When a breaker trips, a latched lever must fall and carry its toggle spring across the contact arm's pivot, even if the handle is held ON. This is that lever. Datum: its pivot post; X toward the load end, Y toward the door, in mm.

- Post: 3.2 in diameter, between bosses 1.4 apart.
- Spring: a loop of 0.9 wire pulls at (9.5, 14) with 32 N, toward (6.1, -12.3). Its 6 mm coil lies in the lever's plane.
- Latch plate: its near face is at X 29, and its edge at Y 1.5 supports the lever. The lever must be free once the plate has moved 0.5 away.
- A 2 mm reset pin crosses the lever at (-1.2, 13.9); the handle pushes it to relatch.
- Motion: 25° down on tripping, 3° above the latch on reset.
- The latch edge must not wear or rust.
- Make 456,000 a year, 38 per panel.

A straight lever from post to latch would cut through the spring, so this one arches over it. All its work lies in one plane. It can therefore be a flat blank of 1.2 mm DC01 steel, pierced and blanked without folds, with 0.1 mm of play to each boss.

The spring's line passes 7.6 mm from the post, and the latch lies about 29.2 mm away. The latch therefore carries only 32 × 7.6 / 29.2 = 8.3 N, which a small trip force can release.

A tooth 1.2 mm high reaches 0.5 mm over the latch plate. The shoulder beneath it rests against the plate's face and so sets that overlap in the lever itself. The tooth is case hardened and ground, because wear there would shift the trip point. Nickel plating protects the rest, and grease the ground edge.

A limb 7 mm wide joins the post's 3.4 mm hole to the reset pin's hole and leaves 1.8 mm of steel beside the larger one. The spring hooks into a 2 mm eye.

CAD program (FreeCAD, mm):

```python
"""Cradle. The post, from which the brief measures, stands here at CRADLE_PIVOT, (-9.5, -4.5); Z = 0 is the middle of the sheet."""

import math

import FreeCAD as App
import Part
from FreeCAD import Vector

BLANK_CORNER = 0.7
CASE_PLAY = 0.1
HANDLE_PIVOT = (0, 23)
HANDLE_LEAN = 17
CHEEK_ANGLE = -7
CHEEK_HALF = 3.2
CRADLE_PIVOT = (-9.5, -4.5)
CRADLE_POST = 3.2
CRADLE_HOOK = (0, 9.5)
CRADLE_EYE = 2
CRADLE_FOOT = 5
RESET_R = 16.8
RESET_PIN = 2
CRADLE_BACK, CRADLE_ARCH = [(18, 0), (6, 14.5), (-1, 14.5)], [(-7.5, 6), (5.5, 8.7)]
LATCH_Y = -3
LATCH_TOOTH = 1.2
LATCH_REST = 3
LATCH_BITE = 0.5
ARM_PIVOT_R = 18
ARM_LEAN = 16.5
HOOK_R = 23
ARMATURE_PIVOT = (20.1, 19)
LEVER_HALF = 3.5
STEEL = 1.2
HANDLE_OFF = 2 * HANDLE_LEAN


def turned(angle, at=(0, 0)):
    return App.Placement(Vector(*at), App.Rotation(Vector(0, 0, 1), angle))


HANDLE_PLACE, CHEEK = turned(HANDLE_LEAN, HANDLE_PIVOT), turned(CHEEK_ANGLE)
RESET_PIN_AT = (HANDLE_PLACE * CHEEK * turned(-HANDLE_OFF)).multVec(Vector(-CHEEK_HALF - RESET_PIN / 2, -RESET_R, 0))
ARM_PIVOT = (HANDLE_PLACE * CHEEK).multVec(Vector(0, -ARM_PIVOT_R, 0))
ARM_PLACE = turned(-ARM_LEAN, ARM_PIVOT)
ARM_HOOK = ARM_PLACE.multVec(Vector(0, -HOOK_R, 0))
TOGGLE_WAY = (Vector(*CRADLE_HOOK) - ARM_HOOK).normalize()


def rounded(points, radius, sharp=()):
    points = [Vector(*p) for p in points]
    sharp = [Vector(*p) for p in sharp]
    corners = []
    for i, p in enumerate(points):
        if p in sharp:
            corners.append([p])
            continue
        a = (points[i - 1] - p).normalize()
        b = (points[(i + 1) % len(points)] - p).normalize()
        half = a.getAngle(b) / 2
        trim = radius / math.tan(half)
        middle = p + (a + b).normalize() * (radius / math.sin(half) - radius)
        corners.append([p + a * trim, middle, p + b * trim])
    edges = []
    for i, corner in enumerate(corners):
        edges.append(Part.LineSegment(corners[i - 1][-1], corner[0]).toShape())
        if len(corner) == 3:
            edges.append(Part.Arc(*corner).toShape())
    return Part.Face(Part.Wire(edges))


def slot(start, end, half):
    along = (end - start).normalize() * half
    side = Vector(along.y, -along.x, 0)
    return Part.Face(Part.Wire([
        Part.LineSegment(start + side, end + side).toShape(),
        Part.Arc(end + side, end + along, end - side).toShape(),
        Part.LineSegment(end - side, start - side).toShape(),
        Part.Arc(start - side, start - along, start + side).toShape(),
    ]))


def plate(face):
    return face.translated(Vector(0, 0, -STEEL / 2)).extrude(Vector(0, 0, STEEL))


def pin_hole(at, d):
    return Part.makeCylinder(d / 2, 2 * STEEL, at - Vector(0, 0, STEEL))


LATCH_X = ARMATURE_PIVOT[0] - STEEL / 2
CRADLE_SOLE = [(LATCH_X - CRADLE_FOOT, LATCH_Y - LATCH_REST), (LATCH_X, LATCH_Y - LATCH_REST)]
stock = 0

tip, pivot = LATCH_X + LATCH_BITE, Vector(*CRADLE_PIVOT)
ledge, limb = [(LATCH_X, LATCH_Y - stock), (tip, LATCH_Y - stock)], [RESET_PIN_AT + Vector(0, LEVER_HALF, 0), RESET_PIN_AT]
blank = rounded([*limb, *CRADLE_ARCH, (CRADLE_SOLE[0][0], LATCH_Y), *CRADLE_SOLE, *ledge, (tip, LATCH_Y + LATCH_TOOTH), *CRADLE_BACK], BLANK_CORNER, sharp=ledge + limb)
part = plate(blank).fuse(plate(slot(pivot, RESET_PIN_AT, LEVER_HALF))).removeSplitter()
part = part.cut([
    pin_hole(pivot, CRADLE_POST + 2 * CASE_PLAY),
    pin_hole(RESET_PIN_AT, RESET_PIN),
    pin_hole(Vector(*CRADLE_HOOK) + TOGGLE_WAY * (CRADLE_EYE / 2), CRADLE_EYE),
])

result = part
Part.show(result)
```
